Design the fork that carries an underwater camera and its tilt drive below a pan shaft. Datum: the underside of the pan hub, on the pan axis.

The hub is 32 mm across, with three M4 screws on an 11 mm radius; the shaft's 8 mm end may come through. The tilt axis is 108.5 mm down. The camera is 66 mm across and turns in two flanged bushes, 14 mm spigots, put in from outside and held by M3 screws 22 mm apart.

The tilt drive lies across, 46 mm in diameter and 122 mm long with its spacers. Its axis is 31 mm down, and M4 screws 38 mm apart hold both ends. It needs 1.5 mm of travel each way to tension the belt.

A 5 mm pin on the camera's port side, 21 mm from the tilt axis along the line of sight, must meet hard stops at 32° up and 92° down. The drive can push it with 1 N m. The head that turns on the pan shaft weighs about 1.4 kg. Two a year, for fresh water.

Two cheeks and a bridge are a natural folded U, so I laser-cut 4 mm 5052 sheet, which folds without cracking, and bend it twice. The cheeks' inner faces are 122 mm apart, the length of the drive with its spacers. Screwed to both cheeks, the drive also ties them together.

Half the head's weight, 6.9 N, bends the 50 mm wide bridge beyond the hub: 6.9 × 47 / 133 = 2.4 MPa. Stiffness and thread length set the thickness, not strength: 4 mm gives the M3 screws eight turns.

The two 14 mm bush seats are reamed in line after folding, since the bends would spoil holes finished in the flat. The drive's screws run in upright slots with 3 mm of travel for the belt. The drive's back end lies on the starboard cheek with its top 31 − 23 = 8 mm down, just where the bend's 4 mm inside radius begins. Under an unbroken bend, even with a 0.5 mm chamfer on its rim, it would rise only 0.5 mm, not 1.5 mm. So a window is laser-cut through that bend. At the top of its travel the drive reaches above the start of the bend over a width of 2 × √(23² − 21.5²) = 16.3 mm, and the window is 20 mm wide. It runs 1 mm past the bend both ways, so that its corners lie outside the fold. Two strips of 15 mm are left beside it: even if the bridge's whole bending moment reached them, they would see only 6.9 × 47 / 80 = 4.1 MPa. Washers behind the drive would clear the bend too, but they'd need shorter spacers, and would push the drive's nose towards the belt pulley, which stands only 1 mm off it.

The cheeks narrow to 30 mm at the tilt axis. The port one has a horn below, and two of its cut edges are the hard stops, so no stop pieces are added. At 1 N m the pin pushes with 1 / 0.021 = 48 N. The yoke is tumbled and anodised.

The model, in build123d:

```python
"""Yoke. Its top is z = 0 on the pan axis, and its cheeks hang down. The tilt drive is screwed to both, and two edges of the port cheek are the tilt's hard stops."""

import math
from build123d import *

SHEET = 4
RAIL_Z = 338
RAIL_H = 80
RAIL_BOTTOM = RAIL_Z - RAIL_H / 2
TILT_Z = 82.5
BELT_CENTRES = 77.5
DRIVE_L = 94
DRIVE_SCREWS = 38
HUB_H = 12
HUB_SCREW_R = 11
YOKE_Y, YOKE_W, BELT_TAKE_UP = 61, 50, 1.5
TILT_UP = 30
TILT_DOWN = 90
OVERRUN = 2
TILT_STOP_R = 21
TILT_STOP_D = 5
BUSH_D = 14
BUSH_SCREWS = 22
BEND_WINDOW_W = 20
YOKE_Z = RAIL_BOTTOM - DRIVE_L - 1 - HUB_H
CLEAR = {3: 3.4, 4: 4.5, 5: 5.5, 6: 6.6, 8: 9, 10: 11}
X, Y, Z = Vector(1, 0, 0), Vector(0, 1, 0), Vector(0, 0, 1)
SIDES = (-1, 1)


def sin(angle):
    return math.sin(math.radians(angle))


def cos(angle):
    return math.cos(math.radians(angle))


def outline(points):
    """A face through (x, y) or (x, y, corner); a positive corner is a radius, a negative one a chamfer."""
    ends = []
    for k, (x, y, *corner) in enumerate(points):
        here = Vector(x, y)
        back, on = ((Vector(*points[i % len(points)][:2]) - here).normalized() for i in (k - 1, k + 1))
        size, half = corner[0] if corner else 0, math.radians(back.get_angle(on)) / 2
        cut = size / math.tan(half) if size > 0 else -size
        crown = here + (back + on).normalized() * (size / math.sin(half) - size) if size > 0 else None
        ends.append((here + back * cut, crown, here + on * cut))
    edges = []
    for (start, crown, end), following in zip(ends, ends[1:] + ends[:1]):
        if (end - start).length > 1e-6:
            edges.append(Edge.make_three_point_arc(start, crown, end) if crown else Edge.make_line(start, end))
        if (following[0] - end).length > 1e-6:
            edges.append(Edge.make_line(end, following[0]))
    face = Face(Wire(edges))
    return face if face.normal_at().Z > 0 else -face


def mirrored(points):
    """A symmetric outline from its +x half."""
    return [*points, *((-x, *rest) for x, *rest in reversed(points))]


def channel(width, leg, t):
    """A folded U: its back lies on y = 0 and its legs rise along +y. The inside radius is one thickness."""
    return outline(mirrored([(width / 2, 0, 2 * t), (width / 2, leg), (width / 2 - t, leg), (width / 2 - t, t, t)]))


def Bore(d, depth, above=1, mode=Mode.SUBTRACT):
    """A round hole along -z that starts a little above its mouth."""
    return BasePartObject(part=Solid.make_cylinder(d / 2, depth + above, Plane((0, 0, above), z_dir=-Z)), mode=mode)


def at(point, up=Z, along=None):
    """A place: the piece's origin at point, its z along up, its x along along."""
    up = Vector(up).normalized()
    along = along or (X if abs(up.X) < 0.9 else Y)
    return Plane(Vector(point), along - up * along.dot(up), up).location


HUB_SCREWS = [(HUB_SCREW_R * cos(a), HUB_SCREW_R * sin(a)) for a in (60, 180, 300)]

half, drop, drive, side = YOKE_Y + SHEET, YOKE_Z - TILT_Z, YOKE_Z - TILT_Z - BELT_CENTRES, YOKE_W / 2
pin, up, down, horn = TILT_STOP_D / 2, TILT_UP + OVERRUN, TILT_DOWN + OVERRUN, TILT_STOP_R + 5
upper = lambda x: (x, (pin - x * sin(up)) / cos(up) - drop)
lower = lambda z: ((pin + z * cos(down)) / sin(down), z - drop)
edge = [(side, 1), (side, -drive - 20, 15), (15, -drop + 15, 15)]
plain = outline(mirrored([*edge, (15, -drop - 15, 14)]))
horned = outline([*edge, (15, -drop - horn, 8), (*lower(-horn), 1), (*lower(-15), 2), (-15, -drop - 15, 14), (*upper(-15), 1), (*upper(-side), 3), (-side, 1)])
with BuildPart() as blank:
    extrude(Plane.XZ * plain, -half - 1)
    extrude(Plane.XZ * horned, half + 1)
with BuildPart() as part:
    extrude(Plane((0, 0, 0), Y, -X) * channel(2 * half, drop + horn + 1, SHEET), side, both=True)
    add(blank.part, mode=Mode.INTERSECT)
    Bore(8.4, SHEET)
    with Locations(*HUB_SCREWS):
        Bore(CLEAR[4], SHEET)
    with Locations(*[at((0, s * half, -drop), Y * s) for s in SIDES]):
        Bore(BUSH_D, SHEET)
    with Locations(*[at((k * BUSH_SCREWS / 2, s * half, -drop), Y * s) for s in SIDES for k in SIDES]):
        Bore(3, SHEET)
    with BuildSketch(Plane.XZ):
        with Locations(*[(s * DRIVE_SCREWS / 2, -drive) for s in SIDES]):
            SlotCenterToCenter(2 * BELT_TAKE_UP, CLEAR[4], rotation=90)  # the tilt drive slides up to tighten the belt
    extrude(amount=half, both=True, mode=Mode.SUBTRACT)
    with Locations((0, half, 0)):
        Box(BEND_WINDOW_W, 4 * SHEET + 2, 4 * SHEET + 2, mode=Mode.SUBTRACT)  # a window through the starboard bend, into which the tilt drive's back end rises

result = part.part
```
